Behind the coils of a servo motor, four copper connection rings need an insulating tray. One per motor, 2,500 a year.

Heights count rearward from the tops of twelve plastic walls on which the tray rests. The walls stand every 30 degrees, 33.5 mm wide, from 74.8 to 76.4 mm off the axis. At each wall two coil ends rise, 1.4 mm wires 72.5 mm from the axis and 5 degrees either side of its centre. They are brazed into copper forks 5.5 mm wide at that radius, at the forks' tips, 10.5 to 13.5 mm up, and no plastic may be near the heat.

The rings are 112 mm inside, 128 mm outside and 1 mm thick. Three films of 0.5 mm separate them, 108 mm inside and 132 mm outside. The housing's bore is 168 mm. Everything is potted afterwards, and the winding reaches 155 °C.

I mould it in PPS with 40 % glass, which stays stiff at 155 °C. It opens in a simple two-part tool, parted at the underside of the floor.

The floor is 2 mm thick and 161 mm across, 3.5 mm clear of the housing all round. Twelve windows, 9.5 mm by 26 mm, begin at the films' edge and let both coil ends of each tooth and their forks stand free of plastic. The bars between windows are at least 8 mm wide. Outside the windows the floor still rests on a strip of each wall, about 0.9 mm wide, and on the wall's two ends.

An inner lip rises to 7.5 mm, level with the top ring, and centres the films. Its draft narrows it upward, so the play at the radius grows from 0.24 mm at the lowest film to 0.34 mm at the highest. A skirt 2.5 mm deep hangs outside the walls. It has about 0.5 mm of play at the walls' corners, and centres the tray until the potting sets.

CAD program (FreeCAD, mm):

```python
"""Ring carrier. Rests on the twelve plastic walls, their tops at z = 0, centred by its skirt; its lip centres the films, and the coils' ends rise free through its windows."""

import math
import FreeCAD as App
import Part
from FreeCAD import Vector

DRAFT = 2
STACK_AT = 50
SHEET, SHEETS = 0.5, 406
STACK_L = SHEET * SHEETS
STACK_END_AT = STACK_AT + STACK_L
TEETH = 12
CAP_OUTER = (34, 15)
CARRIER_AT = STACK_END_AT + CAP_OUTER[1]
CARRIER_T, CARRIER_D, CARRIER_SKIRT = 2, 161, 2.5
CARRIER_WINDOW = (9.5, 26)  # round the two forks of each coil
RING_T = 1
RING_ID = 112
RING_OD = 128
FILM_T = 0.5
FILM_OVER = 2
FILM_ID, FILM_OD = RING_ID - 2 * FILM_OVER, RING_OD + 2 * FILM_OVER
RING_PITCH = RING_T + FILM_T
RINGS_AT = CARRIER_AT + CARRIER_T
RINGS_END_AT = RINGS_AT + 4 * RING_PITCH - FILM_T


def section(corners):
    """Half a section, (r, z), to revolve about z."""
    points = [Vector(r, 0, z) for r, z in corners]
    return Part.Face(Part.makePolygon(points + points[:1]))


def lean(depth):
    return depth * math.tan(math.radians(DRAFT))


def fillet_circle(shape, r, z, radius):
    """Fillet the circular edge of radius r at height z."""
    edges = [e for e in shape.Edges if isinstance(e.Curve, Part.Circle)
             and abs(e.Curve.Radius - r) < 1e-4 and abs(e.Curve.Center.z - z) < 1e-4]
    return shape.makeFillet(radius, edges)


def rounded_rectangle(length, width, radius, z):
    """A closed wire, centred on the z axis."""
    x, y = length / 2 - radius, width / 2 - radius
    centres = [(x, y), (-x, y), (-x, -y), (x, -y)]
    arcs = [Part.makeCircle(radius, Vector(cx, cy, z), Vector(0, 0, 1), 90 * i, 90 * i + 90)
            for i, (cx, cy) in enumerate(centres)]
    edges = []
    for arc, following in zip(arcs, arcs[1:] + arcs[:1]):
        edges += [arc, Part.makeLine(arc.Vertexes[-1].Point, following.Vertexes[0].Point)]
    return Part.Wire(edges)


lip, rim, lip_h = FILM_ID / 2 - 0.2, CARRIER_D / 2, RINGS_END_AT - CARRIER_AT
carrier = section([
    (lip - 1.8, 0), (rim - 1.8, 0), (rim - 1.8 + lean(CARRIER_SKIRT), -CARRIER_SKIRT), (rim - lean(CARRIER_SKIRT), -CARRIER_SKIRT), (rim, 0),
    (rim, CARRIER_T), (lip, CARRIER_T), (lip - lean(lip_h - CARRIER_T), lip_h), (lip - 1.8 + lean(lip_h), lip_h)
]).revolve(Vector(0, 0, 0), Vector(0, 0, 1), 360)
carrier = fillet_circle(carrier, rim - 1.8, 0, 0.3)
carrier = fillet_circle(carrier, lip, CARRIER_T, 0.2)

length, width = CARRIER_WINDOW
grow = lean(CARRIER_T)
window = Part.makeLoft([
    rounded_rectangle(length, width, 2, 0),
    rounded_rectangle(length + 2 * grow, width + 2 * grow, 2 + grow, CARRIER_T)], True, True)
window.translate(Vector(FILM_OD / 2 + length / 2, 0, 0))
carrier = carrier.cut([window.rotated(Vector(0, 0, 0), Vector(0, 0, 1), 360 * i / TEETH) for i in range(TEETH)])

result = carrier
Part.show(result)
```
